We need the moving part of a push valve in the base of a probe head that is held down by vacuum. At rest it keeps outside air out and the vacuum supply open. Pressed 1.5 mm, it admits air and shuts the supply, so that a sliding head does not drain the station.

All distances are from the base's side face.
- Guide bush: 4 mm bore, from 10 mm inside to 5 mm outside. Air enters it by a 1.5 mm cross hole, 1.6 mm outside.
- An O-ring, 3.5 x 1 mm, seals against the bush's inner end.
- Beyond the bush lies a 7.25 mm bore with its floor at 22.5 mm. The supply enters through a central 2.5 mm hole in that floor.
- A spring of 5.5 mm outside and 4.5 mm inside diameter stands on the floor and pushes outward with about 4 N.
- The finger cap is 3.5 mm thick with an M3 hole, and must not touch the bush when pressed.
- Quantity: 200 a year.

Both valves have to work on one stroke, so I put both on one turned stem. A 6 mm collar presses the O-ring against the bush, with 0.8 mm drawn for its 1 mm cord. In 70 Shore rubber that squeeze would take about 8 N (0.6 N per mm on 14 mm of cord). The spring has 4 N, of which outside air takes 1.3 N at 0.8 bar of vacuum (0.08 N/mm² on 16 mm²); the 2.7 N left give only about 0.1 mm. This is enough to seal against vacuum, as the cord presses on a band about 0.25 mm wide with some 0.8 N/mm² against the air's 0.08, but the stem rests about 0.1 mm deeper than drawn and its stroke is nearer 1.4 mm. The floor still sets the pressed position, so both valves work. The spring bears on the collar's other side. Behind it a tail is drawn 1.5 mm short of the floor; pressed, its 3.95 mm end covers the 2.5 mm supply hole and also stops the stroke.

Air must pass through the guide without spoiling it. A neck of 2.6 mm lies under the cross hole, and a single flat, 1.2 mm from the axis, leads from there almost to the O-ring. The rest stays round, so the stem is guided near both ends of the bush. A short cone beside the O-ring groove leads the stem back into the bush.

The cap's shoulder lies 7 mm out, which leaves 0.5 mm to the bush when pressed. Stainless 303 turns easily and needs no plating, which would eat into the 0.05 mm of play.

The model, in build123d:

```python
"""Valve stem."""

from build123d import *

CUT = Mode.SUBTRACT
RUN_OUT = 0.9  # a turned thread ends this far from a shoulder
VALVE_DEPTH = 22.5
VALVE_D = 4
VALVE_LIFT = 1.5
BUSH_L = 10
CAP_Z = 7
CAP_T = 3.5
POPPET, POPPET_T = BUSH_L + 0.8, 1.5
VALVE_STEM = VALVE_D - 0.05
VALVE_GROOVE, VALVE_NECK = (3.55, -POPPET, 1 - POPPET), (2.6, 1.5, 3.7)  # for O-ring and air: diameter, from, to
VALVE_FLAT, VALVE_LEAD = 1.2, 1.2  # air passes along a flat, so that the whole bush guides the stem; a cone leads it in


def block(x, y, z, mode=Mode.ADD):
    with Locations((min(x), min(y), min(z))):
        Box(*(abs(b - a) for a, b in (x, y, z)), align=Align.MIN, mode=mode)


def turned(*steps, mode=Mode.ADD):
    """Revolves (diameter, z) points about the z axis."""
    with BuildSketch(Plane.XZ) as section:
        Polygon((0, steps[0][1]), *[(d / 2, z) for d, z in steps], (0, steps[-1][1]), align=None)
    revolve(section.sketch, Axis.Z, mode=mode)


def stud(d, pitch, length, shoulder=0):
    """Points of a thread under a shoulder, with its chamfer and relief."""
    root, relief = round(d - 1.4 * pitch, 1), shoulder - max(RUN_OUT, round(1.8 * pitch, 1))
    tip = shoulder - length
    return (root, tip), (d, tip + (d - root) / 2), (d, relief), (root, relief), (root, shoulder)


def neck(outer, d, start, end):
    return (outer, start), (d, start), (d, end), (outer, end)


CAP_STUD = [(d, CAP_Z - z) for d, z in stud(3, 0.5, CAP_T)]

d, tail, under, (root, _, lead) = VALVE_STEM, VALVE_LIFT - VALVE_DEPTH, -POPPET - POPPET_T, VALVE_GROOVE
with BuildPart() as stem:
    turned((d, tail), (d, under), (6, under), (6, -POPPET), (root, -POPPET), (root, lead), (d, lead + VALVE_LEAD),
           *neck(d, *VALVE_NECK), (d, CAP_Z), *CAP_STUD[::-1])
    block((VALVE_FLAT, d), (-d, d), (lead + 0.3, VALVE_NECK[2]), CUT)

result = stem.part
```
